A folding saw lies along the outside of a tool handle and needs a cover that also stops it at both ends of its swing. Datum is the saw's pivot: x along the handle, y toward the saw's edge when shut, z out from the handle's wall. The 5.52 mm pivot barrel leaves 1 mm between the wall and the first washer. The saw occupies z 1.8 to 4.0. Shut, its heel rests at y 7, x 5.5 to 7.8. Open, its tang must meet a stop at x -1.9, y 7 to 8, which takes 600 N when 60 N presses on the teeth 70 mm out. The thumb must reach the saw's slot at x 9 to 28, y -0.6 to -5.5. The pivot screw's head, 12.4 mm across, takes up z 4.8 to 7.0. A leaf that locks the open saw springs out of the wall at x 5.5 to 33, y -2.6 to 2; below y -1.9 its tip slants out to x 3.7 at y -3.9, and a thumb tab goes on to y -5. It needs the room between wall and saw there. At (73.9, 3.35) an M3 screw clamps the cover onto a spacer 5 mm tall. Expect rain and hand pressure; the order is 50,000 a year.

One piece of 1 mm 420 strip does it, stamped in a progressive die, hardened to 48 HRC and painted. The face lies 5 mm off the wall, a flange closes the side, and an ear folds back under the saw's washer onto the pivot. The cover is therefore held at both ends without another fastener.

The flange's inner face, at y 7, is the shut stop. The ear's flange runs on to x -1.9, and its cut end is the open stop. It overlaps the saw by 1.3 mm in height, so 600 N over 1.3 x 1 mm is 460 MPa, which calls for hardened strip.

The face's edge is cut back over the thumb slot. Two windows lighten it. Bends have a 1.5 mm inside radius, one and a half times the strip. The tail steps down by 0.85 mm beyond the screw.

CAD program (CadQuery, mm):

```python
"""Left plate. z = 0 is the middle of the handle; the finished part is mirrored, so the wall's outside lies at z -6.65 and out is -z."""

from math import cos, radians, sin, tan
import cadquery as cq

SHEET = 1
BEND_R = 1.5
SLIT = 1.2
TOOL_T, SHIM_T, TIP_ROOM = 2, 0.2, 2.5
INSIDE = 4 * (TOOL_T + SHIM_T) + TIP_ROOM
Z_IN = INSIDE / 2
Z_WALL = Z_IN + SHEET
Z_PLATE = Z_WALL + 2 * (SHEET + BEND_R)
RIM = 8
FACE_Y = RIM - SHEET - BEND_R
PIVOT_HOLE = 5.6
M3_HOLE = 3.4
HAMMER_SCREWS = [(73.9, 3.35), (66, 1.5)]
PLATE_START, FINGER, EAR_END = 3.9, -1.9, 14
FINGER_TOP = Z_PLATE - BEND_R - 0.4
EAR = [(FINGER, FACE_Y), (-3.2, FACE_Y, 0.5), (-3.2, 7, 0.4), (-6.2, 7, 2.5), (-6.2, -2.2, 4), (-0.5, -5.6, 4),
       (4.6, -2.6, 3), (4.6, 3.3, 1), (EAR_END, 3.3, 1), (EAR_END, FACE_Y)]
PLATE_TOP = [(PLATE_START, FACE_Y), (24.2, 0.5, 5), (30.1, -5.1, 4), (46.3, -5, 4), (51, -1.7, 4)]
LEFT_FLANGE = 70.4
LEFT_FACE = [*PLATE_TOP, (68.8, -1.9, 4), (82.6, 4.1, 2), (82.6, 7.7, 2.2), (71.7, 7.7, 1), (71.7, FACE_Y, 0.5), (LEFT_FLANGE, FACE_Y)]
WINDOWS = [[(26.6, 0.2, 0.6), (47.6, -1.4, 0.6), (47, -2.8, 0.6), (30.2, -2.9, 1)], [(49.6, 0.2, 0.5), (52.8, 4.4, 0.8), (62.9, 4.4, 1.5), (69.2, 0.2, 0.6)]]
LEFT_CREASE = (77.8, 4.5, -19)
JOGGLE_ANGLE, JOGGLE_SLOPE = 25, 2


def outline(workplane, corners):
    """Draw the closed outline of a list of corners, each with an optional radius."""
    points, runs = [cq.Vector(*c[:2]) for c in corners], []
    for k, (corner, point) in enumerate(zip(corners, points)):
        before, after = (points[k - 1] - point).normalized(), (points[(k + 1) % len(points)] - point).normalized()
        radius, half = (*corner, 0)[2], before.getAngle(after) / 2
        reach, crown = radius / tan(half), radius / sin(half) - radius
        runs.append([point + before * reach, point + (before + after).normalized() * crown, point + after * reach] if radius else [point])
    last = runs[0][0]
    sketch = workplane.moveTo(last.x, last.y)
    for run in runs:
        if (run[0] - last).Length > 1e-6:
            sketch = sketch.lineTo(run[0].x, run[0].y)
        if len(run) == 3:
            sketch = sketch.threePointArc((run[1].x, run[1].y), (run[2].x, run[2].y))
        last = run[-1]
    return sketch.close()


def plate(face, flange_end, windows, crease, screw, hole):
    """A windowed face with a joggled tip, a flange down to the frame, and an ear bent under the blade."""
    run, drop = JOGGLE_SLOPE * cos(radians(JOGGLE_ANGLE)), JOGGLE_SLOPE * sin(radians(JOGGLE_ANGLE))
    lap, outer = SHEET / 2 * tan(radians(JOGGLE_ANGLE / 2)), BEND_R + SHEET
    joggle = [(-120, 0), (-lap, 0, BEND_R), (run - lap, -drop, outer), (20, -drop), (20, SHEET - drop),
              (run + lap, SHEET - drop, BEND_R), (lap, SHEET, outer), (-120, SHEET)]
    top, inner = Z_PLATE + SHEET, RIM - SHEET
    flange = [(FACE_Y, top), (RIM, top, outer), (RIM, Z_WALL), (inner, Z_WALL), (inner, Z_PLATE, BEND_R), (FACE_Y, Z_PLATE)]
    hook = [(FACE_Y, Z_WALL), (RIM, Z_WALL, outer), (RIM, FINGER_TOP), (inner, FINGER_TOP), (inner, Z_WALL + SHEET, BEND_R), (FACE_Y, Z_WALL + SHEET)]

    sheet = (
        outline(cq.Workplane("XZ"), joggle)
        .extrude(80, both=True)
        .rotate((0, 0, 0), (0, 0, 1), crease[2])
        .translate((crease[0], crease[1], Z_PLATE))
    )
    blank = outline(cq.Workplane("XY", origin=(0, 0, Z_PLATE)), face)
    for window in windows:
        blank = outline(blank, window)
    blank = blank.moveTo(*screw).circle(hole / 2).extrude(2 * SHEET, both=True)

    rim = outline(cq.Workplane("YZ", origin=(PLATE_START, 0, 0)), flange).extrude(flange_end - PLATE_START)
    slit = (
        cq.Workplane("XY")
        .box(EAR_END + SLIT - PLATE_START, SHEET, FINGER_TOP - Z_WALL, centered=False)
        .translate((PLATE_START, RIM - SHEET, Z_WALL))
    )
    finger = outline(cq.Workplane("YZ", origin=(FINGER, 0, 0)), hook).extrude(EAR_END - FINGER)
    ear = (
        outline(cq.Workplane("XY", origin=(0, 0, Z_WALL)), EAR)
        .moveTo(0, 0)
        .circle(PIVOT_HOLE / 2)
        .extrude(SHEET)
    )
    return sheet.intersect(blank).union(rim).cut(slit).union(finger).union(ear)


result = plate(LEFT_FACE, LEFT_FLANGE, WINDOWS, LEFT_CREASE, HAMMER_SCREWS[0], M3_HOLE).mirror("XY")
```
